- Gives grip to a drive wheel of an indoor luggage robot.
- Datum: the wheel's axis and the middle of its tread.
- The rim is 25 mm wide. Its seat is 52 mm across, between two end lips 54 mm across and 1.5 mm wide. The tyre is glued to it.
- The axle runs 32.5 mm above the floor, which fixes the rolling diameter at 65 mm.
- A fixed block stands beside the tread, 4 mm from the rim's inner end face, so the tyre mustn't bulge far past that face.
- Carries about 25 N. Drives and brakes with up to 0.6 N m.
- The robot steers by turning its two wheels at different speeds, so the tread also scrubs sideways.
- Smooth, sometimes damp floors.
- 40 a year.

At 0.6 N m the tread must pass 0.6 / 0.0325 = 18 N to the floor, so it is natural rubber, pressed in a two-part mould. The bore copies the rim: 52 mm in the middle and 54 mm over the lips, which then hold the tyre sideways. The bore isn't stretched over the seat, so the glue must pass the torque: 0.6 / 0.026 = 23 N round the seat. The rubber is 6.5 mm thick at the crown.

On a damp floor the tyre misses the 0.6 N m. With 25 N on the wheel, 18 N takes a friction coefficient of 18 / 25 = 0.72. Natural rubber reaches that on a dry floor, but only about 0.4 on a smooth damp one, where the wheel slips at 0.4 × 25 × 0.0325 = 0.3 N m. No change to the tyre surely cures that: a softer rubber or more sipes may add a little grip, but not the 0.72 / 0.4 = 1.8 times that it takes. The need can't be met within this brief, so the lead engineer must choose before the tyre is made: 0.6 / (0.4 × 0.0325) = 46 N on each wheel, dry floors only, or a top speed and braking distance set for 0.3 N m a wheel. The last is the simplest. With half the braking force the robot stops in twice the distance, or in the same distance from √0.5 = 0.7 of the speed.

The tread is crowned by 2.2 mm towards each edge, so the wheel turns on a narrow patch when the robot steers. Shoulders of 3 mm radius finish it, and the sides stay flush with the rim.

The mould splits on the crown. Thirty sipes in each half, 0.8 mm wide and at most 0.9 mm deep, therefore run straight out to the shoulder and leave the mould without an undercut. They start 1.5 mm from the middle, which leaves a plain band for the parting line. The two halves are staggered by half a pitch.

CAD program (CadQuery, mm):

```python
"""Tyre."""

import math

import cadquery as cq

WHEEL_D = 65
WHEEL_W = 25
RIM_SEAT_D = 52
RIM_LIP_D = 54
RIM_LIP_W = 1.5
CROWN_DROP, SHOULDER_R, TREAD_DEEP, TREAD_W, SIPE_FROM, SIPES = 2.2, 3, 0.6, 0.8, 1.5, 30  # the sipes run straight across, to leave the mould

half, r, seat, lip = WHEEL_W / 2, WHEEL_D / 2, RIM_SEAT_D / 2, RIM_LIP_D / 2

# the shoulder arc touches the side wall at shoulder_x and the crown at (crown_x, crown_z)
crown_r = (half**2 + CROWN_DROP**2) / (2 * CROWN_DROP)
shoulder_x = r - crown_r + math.sqrt((crown_r - SHOULDER_R) ** 2 - (half - SHOULDER_R) ** 2)
reach = crown_r / (crown_r - SHOULDER_R)
crown_x = r - crown_r + (shoulder_x - r + crown_r) * reach
crown_z = (half - SHOULDER_R) * reach

tyre = (
    cq.Workplane("XZ")
    .moveTo(shoulder_x, half)
    .lineTo(lip, half)
    .lineTo(lip, half - RIM_LIP_W)
    .lineTo(seat, half - RIM_LIP_W)
    .lineTo(seat, RIM_LIP_W - half)
    .lineTo(lip, RIM_LIP_W - half)
    .lineTo(lip, -half)
    .lineTo(shoulder_x, -half)
    .tangentArcPoint((crown_x, -crown_z), relative=False)
    .threePointArc((r, 0), (crown_x, crown_z))
    .tangentArcPoint((shoulder_x, half), relative=False)
    .close()
    .revolve(360, (0, 0, 0), (0, 1, 0))
)

sipe = (
    cq.Workplane("XZ")
    .polyline([
        (r - TREAD_DEEP, SIPE_FROM),
        (r + 1, SIPE_FROM),
        (r + 1, half + 1),
        (r - TREAD_DEEP - CROWN_DROP, half + 1),
    ])
    .close()
    .extrude(TREAD_W / 2, both=True)
    .val()
)
upper = cq.Workplane("XY").polarArray(0, 0, 360, SIPES).eachpoint(lambda loc: sipe.moved(loc))
lower = upper.rotate((0, 0, 0), (1, 0, 0), 180).rotate((0, 0, 0), (0, 0, 1), 180 / SIPES)

result = tyre.cut(upper).cut(lower)
```
